A busway plug-in unit of at most 10 kg needs the back and sides of its case, with entries for ½, 1 and 1½ in conduit on either side. Taking x from the middle, y from the front and z from the underside, in mm, end walls close it at z 1.5 and 280.5, with M5 screws at x ±111, y 34 and 126, plus y 13 below; its back, at y 160, holds the switch pan by M5 screws at x ±101, z 100 and 200, a 154 × 28 stab shroud at z 125 by 4 mm screws at x ±78, z 86 and 182, and a 16.4 × 18 earth jaw at z 66 on M4 studs at x ±18, whose strap has an 8.7 mm clinch nut that stands into the back at x −35. A neutral block is screwed to the left side at y 21, z 197 and 249, the door's rims pass outside, 246.4 apart, and 2,000 are needed a year for indoor use.

One folded sheet gives the back, both sides and the flanges for the end walls. It is 1.5 mm DC01, turret-punched, folded and powder coated. At 244 mm wide it leaves 1.2 mm to each door rim.

The 17 mm flanges carry the end walls' screws. Bare sheet would give an M5 screw fewer than two turns of thread (1.5 / 0.8), so the holes are drawn into collars with 3 mm of thread.

The shroud's window is 155 × 29 mm, 0.5 mm clear all round. The earth jaw's window is 18.5 mm square; the 0.25 mm left above and below the jaw keeps it from turning.

Each side has two double knockouts at z 44: 1½ and 1 in at y 121, and 1 and ½ in at y 60. The centre hangs on a 0.3 mm web and the ring on 0.4 mm, so the centre leaves first and the ring stays for the smaller conduit.

The model, in CadQuery:

```python
"""Body."""

import cadquery as cq

SHEET = 1.5
M4_CLEAR = 4.5
M5_CLEAR = 5.5
COLLAR = 1.5
WIDTH, DEPTH, HEIGHT = 244, 160, 282
FLANGE = 17
CEILING = HEIGHT - SHEET
WALL_SCREWS = [(x, y) for x in (-111, 111) for y in (34, 126)]
BOTTOM_SCREWS = WALL_SCREWS + [(x, 13) for x, _ in WALL_SCREWS[::2]]  # two more beside the hinges
KNOCKOUTS = [(121, 50.4, 34.5), (60, 34.5, 22.2)]  # y, ring and centre: NEMA conduit 1 1/2, 1 and 1/2 in
KNOCKOUT_Z, KNOCKOUT_STEP, RING_SCORE = 44, 1.2, (1.5, 1.1)  # the ring keeps a stronger web than its centre, so the centre leaves first
PAN_SCREWS = [(x, z) for x in (-101, 101) for z in (100, 200)]
STAB_Z = 125
EARTH_STAB_Z = 66
STAB_L = 18
SHROUD = (154, 28, 24)
INSULATOR_SCREWS = [(x, y) for x in (-78, 78) for y in (-39, 57)]
LINK_SCREWS, LINK_RING = (-18, 18), 35
NEUTRAL_AT = (21, 223)
NEUTRAL_SCREWS = [(0, -26), (0, 26)]


def collars(body, z, thread, way, places):
    """Tapped collars, drawn from the sheet's far face."""
    plane = cq.Workplane("XY", origin=(0, 0, z)).pushPoints(places)
    length = way * (SHEET + COLLAR)
    return body.union(plane.circle((thread + SHEET) / 2).extrude(length)).cut(
        cq.Workplane("XY", origin=(0, 0, z)).pushPoints(places).circle(thread / 2).extrude(length)
    )


# back and side walls
body = (
    cq.Workplane("XY", origin=(0, SHEET, 3 * SHEET))
    .box(WIDTH, DEPTH - SHEET, HEIGHT - 6 * SHEET, centered=(True, False, False))
    .edges("|Z and >Y")
    .fillet(2 * SHEET)
    .faces("<Y or <Z or >Z")
    .shell(-SHEET)
)

# flanges at the top and bottom of the side walls
flanges = (
    cq.Workplane("XY", origin=(0, 3 * SHEET, SHEET))
    .box(WIDTH, DEPTH - 6 * SHEET, HEIGHT - 2 * SHEET, centered=(True, False, False))
    .edges("|Y")
    .fillet(2 * SHEET)
    .faces("|Y")
    .shell(-SHEET)
    .cut(cq.Workplane("XY").box(WIDTH - 2 * FLANGE, DEPTH, HEIGHT, centered=(True, False, False)))
)
body = body.union(flanges)

for hand in (-1, 1):
    for y, ring, centre in KNOCKOUTS:
        face = cq.Workplane("YZ", origin=(hand * WIDTH / 2, y, KNOCKOUT_Z))
        inside = cq.Workplane("YZ", origin=(hand * (WIDTH / 2 - SHEET), y, KNOCKOUT_Z))
        body = body.union(inside.circle(centre / 2).extrude(-hand * KNOCKOUT_STEP))
        body = body.cut(face.circle(centre / 2).extrude(-hand * KNOCKOUT_STEP))
        # the ring is scored, not sheared
        score = (
            cq.Workplane("YZ", origin=(hand * WIDTH / 2, y, KNOCKOUT_Z))
            .circle(ring / 2)
            .circle(ring / 2 - RING_SCORE[0])
            .extrude(-hand * RING_SCORE[1])
        )
        body = body.cut(score)

body = collars(body, SHEET, 5, 1, BOTTOM_SCREWS)
body = collars(body, CEILING, 5, -1, WALL_SCREWS)

body = body.cut(
    cq.Workplane("YZ", origin=(-WIDTH / 2, *NEUTRAL_AT))
    .pushPoints(NEUTRAL_SCREWS)
    .circle(M5_CLEAR / 2)
    .extrude(SHEET)
)

# stab windows and fixings
stab_window = (
    cq.Workplane("XZ", origin=(0, DEPTH, STAB_Z))
    .rect(SHROUD[0] + 1, SHROUD[1] + 1)
    .pushPoints(INSULATOR_SCREWS)
    .circle(M4_CLEAR / 2)
    .extrude(SHEET)
)
earth_window = (
    cq.Workplane("XZ", origin=(0, DEPTH, EARTH_STAB_Z))
    .rect(STAB_L + 0.5, STAB_L + 0.5)  # keys the earth stab
    .pushPoints([(x, 0) for x in LINK_SCREWS])
    .circle(4 / 2)
    .pushPoints([(-LINK_RING, 0)])
    .circle(10 / 2)
    .extrude(SHEET)
)
pan_holes = (
    cq.Workplane("XZ", origin=(0, DEPTH, 0))
    .pushPoints(PAN_SCREWS)
    .circle(M5_CLEAR / 2)
    .extrude(SHEET)
)
body = body.cut(stab_window).cut(earth_window).cut(pan_holes)

result = body
```
